- Two of these, one each side, lock a drone's slide-in battery; fingers press them in to free it.
- Datum, mm: x outward from the battery's centre plane; f forward from the middle of the finger key.
- Battery wall: PC-ABS, inner face at x 15.8, with an opening 9.4 high, from f -3.25 forward to f 3.3. The latch must not fall out through it.
- Craft's flank: x about 21; the key must be easy to feel there.
- Catch: a fixed PC-ABS post, front face at f 6.75, inner face at x 17.5. Room for a hook: 6.0 high, as far as f 9.9.
- Sliding the battery in must press the latch in by itself.
- Spring: 3.6 across, seated at x 12, 8.6 long at rest; 4.3 N, 5.6 N when pressed.
- Guide: 2.4 hole at x 11 to 12; its rim at x 13 ends the 1.5 travel.
- Load: 20 N on the hook in a hard landing.
- 200,000 a year.

The hook rubs on PC-ABS each time the battery goes in, and like plastics tend to bind. Acetal slides well on it and moulds key, hook and stem in one piece.

The hook reaches x 18.5, which puts 1.0 behind the post; 1.5 of travel takes it clear. Its nose slopes at 31°, so the post pushes it in. The arm is 2 thick and 5.6 high, but only 1.25 of that thickness meets the key's plate. There 20 N, acting about 2.9 off the middle, bends it with some 40 MPa. Acetal yields near 65, so this joint is to be tested.

A plate 11.4 high stands behind the 9.4 opening and keeps the latch in. The key is hollow, with 1 mm walls, and ends at x 21.6 with seven small ribs for the finger.

From inside the key a 10 mm stem runs inward through the spring into the guide. Held there as well as at the wall, the latch can't rock when pressed off centre.

The model, in CadQuery:

```python
"""Latch."""

import cadquery as cq

WALL = 1.0
SKIN = 1.25
DRAFT = 0.6
PACK_HALF = 17
LATCH_Y = 129.3
LATCH_KEY = (6.2, 9)
LATCH_OUT = 21.6
HOOK_Y, HOOK_X, HOOK_H, HOOK_ARM, LATCH_PLATE, BACKING_X = (119.6, 122.4), 18.5, 5.6, 2, 15.75, 11
HOOK_NOSE, HOOK_LAND = 17, 0.3  # where the ramp begins, and the flat at its top
GUIDE_HOLE = 2.4


def prism(long, high, x0, x1, r):
    """A round-cornered block from x0 out to x1, narrowing by the draft."""
    outline = cq.Sketch().rect(long, high).vertices().fillet(r)
    return cq.Workplane("YZ", origin=(x0, 0, 0)).placeSketch(outline).extrude(x1 - x0, taper=DRAFT)


def make_latch():
    """A ribbed key with a hook ahead of it. The key's middle is on the x axis, and x counts from the battery's centre plane. y points aft, so f is -y."""
    (long, high), plate = LATCH_KEY, LATCH_PLATE
    front, back = (y - LATCH_Y for y in HOOK_Y)
    flange = cq.Workplane("YZ", origin=(plate - SKIN, 0, 0)).rect(long, high + 2.4).extrude(SKIN)
    key = prism(long, high, plate, LATCH_OUT, 0.6)
    hook = (
        cq.Workplane("XY")
        .polyline([
            (plate - HOOK_ARM, front),
            (HOOK_NOSE, front),
            (HOOK_X, back - HOOK_LAND),
            (HOOK_X, back),
            (plate, back),
            (plate, -long / 2),
            (plate - HOOK_ARM, -long / 2),
        ])
        .close()
        .extrude(HOOK_H / 2, both=True)
    )
    ribs = (
        cq.Workplane("YZ", origin=(LATCH_OUT, 0, 0))
        .rarray(1, 1.1, 1, 7)
        .rect(long - 1.4, 0.7)
        .extrude(0.3, taper=25)
    )
    # carries the spring, and runs in the guide
    pin = (
        cq.Workplane("ZY", origin=(LATCH_OUT - WALL, 0, 0))
        .circle((GUIDE_HOLE - 0.04) / 2)
        .extrude(LATCH_OUT - WALL - BACKING_X + 0.4, taper=0.5)
    )
    return flange.union(key).union(hook).union(ribs).cut(latch_pocket()).union(pin)


def latch_pocket():
    long, high = LATCH_KEY
    return prism(long - 2 * WALL, high - 2 * WALL, PACK_HALF - 3, LATCH_OUT - WALL, 0.5)


result = make_latch()
```
